An air cylinder of 32 mm bore needs its rear end closed, and the same part stops the piston. Measure from the cylinder's rear face.

- Seat: 34 mm diameter from 1 to 2.5 deep, ending on a ledge; beyond it the 32 mm bore, with a lead-in.
- After fitting, the cylinder's edge is rolled over to 33 mm diameter at a depth of 1.
- The piston, 31.6 across with a flat face, an 8 mm threaded hole at its centre and two 4.2 mm blind spanner holes 18 apart, must stop at exactly 7.5. It arrives at 100 mm/s and presses with 362 N.
- Air enters through a 2 mm hole in the bore wall, centred at 7.5. It must reach the piston's face from rest.
- Airtight at 0.6 MPa, which pushes outward with 480 N; 5 to 60 °C.
- 1,200 a year.

A stepped disc does both jobs, so it is turned from 6061-T6 bar.

The flange is 33.9 × 1.5 and fills the seat between ledge and rolled edge. The edge overlaps it by 0.45 all round, so the disc needs no thread or clip of its own.

The spigot is 31.9 across. Its groove has a 29.6 floor and is 2.15 wide, for a 1.5 mm O-ring: the gap to the bore is 1.2, a squeeze of 20%.

The disc's face ends at 6.5, and a boss 18 across rises 1 mm more to stop the piston at 7.5. Round the boss a 1 mm gap stays open. The rear half of the air hole opens into it, so pressure reaches the piston's face even when it rests on the stop.

The part in build123d (millimetres):

```python
"""Rear closure. Its flange lies on the cylinder's ledge. The boss is the piston's rear stop.

z = 0 is the disc's outer face, 1 inside the cylinder's rear face; +z points into the bore.
"""

from build123d import *

EDGE = 0.3  # broken edge
BORE = 32
SEAT_D = 34  # the flange's seat in the cylinder
CLOSURE_FLANGE_L = 1.5
SLIP = 0.1  # play of flange and spigot in the cylinder, before the cylinder is anodised
STATIC_DEPTH, STATIC_W = 1.2, 2.15  # grooves of the static O-rings
CLOSURE_L, CLOSURE_GROOVE_Z, STOP_D, STOP_H = 5.5, 2.4, 18, 1


def half_section(points):
    """The half section of a round piece, from (radius, z) corners."""
    with BuildSketch(Plane.XZ) as section:
        Polygon(*points, align=None)
    return section.sketch


def groove(r_top, r_floor, z, width):
    """The four corners of a groove in a half section, in the order of rising z."""
    return [(r_top, z), (r_floor, z), (r_floor, z + width), (r_top, z + width)]


flange, r, top = (SEAT_D - SLIP) / 2, (BORE - SLIP) / 2, CLOSURE_L + STOP_H
section = half_section([
    (0, 0), (flange, 0), (flange, CLOSURE_FLANGE_L), (r, CLOSURE_FLANGE_L),
    *groove(r, BORE / 2 - STATIC_DEPTH, CLOSURE_GROOVE_Z, STATIC_W),
    (r, CLOSURE_L - EDGE), (r - EDGE, CLOSURE_L), (STOP_D / 2, CLOSURE_L),
    (STOP_D / 2, top - EDGE), (STOP_D / 2 - EDGE, top), (0, top)])
with BuildPart() as closure:
    revolve(section, Axis.Z)

result = closure.part
```
